Closes one end of a bag gripper's frame and carries the air cylinder of a jaw. Two alike per gripper, 400 a year. Datum: midway between the two beams, at their mid-height; y across, z up.

- Beams: 60 x 60 mm, centred on y = ±155. Each end has two M8 threads, at (+15, +15) and (−15, −15) from its centre.
- Cylinder: hung outside between two blocks, each with two M6 threads, at y = −88.5 and −11.5, z = −16 and +12.
- Its rod runs inward at y = −50, z = −16, and tilts upward by up to 9°. The rod's fork, 38 mm wide and 24 mm high, must pass through at assembly.
- 50 mm bore at 6 bar: 1,180 N, square to the plate, at every stroke.
- Two 6 mm air hoses and a sensor lead pass near y = 34, z = 2.

The plate is a beam in bending: 1,180 N pulls near its middle, and four M8 screws hold its ends.

Everything lies in one plane, so it is laser cut from 15 mm 6061, then drilled for the blocks' M6 screws. It is 370 mm long, flush with the beams' outer sides and tops.

The fork needs a window. At 46 x 40 mm this gives 4 mm on each side and below, and it sits 4 mm above the rod's line because the rod tilts upward: at 9° the 20 mm rod reaches 17 mm above that line within the plate, and the window 24 mm. The plate reaches down to z = −58, so 26 mm of metal closes the frame under the window and 22 mm remain above.

Those two strips are the weakest section. Taken as simply supported at the beams, the plate sees about 64 N m at the window's edge, or 35 MPa. The load comes at every stroke, and turns round when the jaw opens, so fatigue decides: 6061-T6 bears about 97 MPa reversed, and the plate sees about 70 where the window's corners double the stress. A 12 mm plate with a window 56 mm high would see 83 MPa, only a third of the alloy's yield, but the corners would bring that past 97 and the plate might crack there. At 12 mm even the 40 mm window would leave 55 MPa, or 110 at the corners.

The thicker plate grows outward, so the designer of the cylinder's blocks is asked to make them 3 mm shorter at the foot, which keeps the cylinder in its place. Their M6 screws stay 25 mm long and go 10 mm into the blocks. The M8 screws are 30 mm long, and go 15 mm into the beams. The window's corners have 6 mm radii. One 32 mm hole passes both hoses and the lead.

CAD program (FreeCAD, mm):

```python
"""End plate, drawn flat: x runs across, y up and z through the thickness.
The origin lies 54 mm above the brief's datum, so y here is the brief's z less 54."""

import FreeCAD as App
import Part
from FreeCAD import Vector

SPACER_H = 84
PLATE_T = 15  # at 12, the window's corners could crack by fatigue
BEAM = 60
BEAM_Y = 155
SLOT_PITCH = 30
LEVER_T = 25
LEVER_Y = -50
TOGGLE_LINK_T = 6
FORK_GAP = LEVER_T + 1
CLEVIS_W = FORK_GAP + 2 * TOGGLE_LINK_T
TRUNNION_Z = -70
TRUNNION_GAP = 62
TRUNNION_T = 15
TRUNNION_PITCH = 28
END_PLATE_H = 88
CLEARANCE = {3: 3.4, 4: 4.5, 5: 5.5, 6: 6.6, 8: 9, 10: 11, 12: 13.5, 16: 17.5, 20: 22, 24: 26}
SIDES = (1, -1)


def oblong(length, width, radius, x=0, y=0):
    box = Part.makeBox(length, width, PLATE_T, Vector(x - length / 2, y - width / 2, 0))
    return box.makeFillet(radius, [e for e in box.Edges if e.BoundBox.ZLength > PLATE_T / 2])


def pierced(blank, *groups):
    """A flat blank with round holes: (diameter, points) for each group."""
    return blank.cut([Part.makeCylinder(d / 2, PLATE_T + 2, Vector(x, y, -1)) for d, points in groups for x, y in points])


CORE_HOLES = [(side * SLOT_PITCH / 2, side * SLOT_PITCH / 2) for side in SIDES]
TRUNNION_YS = [LEVER_Y + side * (TRUNNION_GAP + TRUNNION_T) / 2 for side in SIDES]
END_SCREWS = [(side * BEAM_Y + y, BEAM / 2 - SPACER_H + z) for side in SIDES for y, z in CORE_HOLES]
TRUNNION_SCREWS = [(y, TRUNNION_Z + z) for y in TRUNNION_YS for z in (0, TRUNNION_PITCH)]
END_HOSE_WAY = (34, -52)

plate = oblong(2 * BEAM_Y + BEAM, END_PLATE_H, 6, y=BEAM - SPACER_H - END_PLATE_H / 2)
plate = plate.cut(oblong(CLEVIS_W + 8, 40, 6, x=LEVER_Y, y=TRUNNION_Z + 4))
plate = pierced(plate, (CLEARANCE[8], END_SCREWS), (32, [END_HOSE_WAY]), (CLEARANCE[6], TRUNNION_SCREWS))

result = plate
Part.show(result)
```
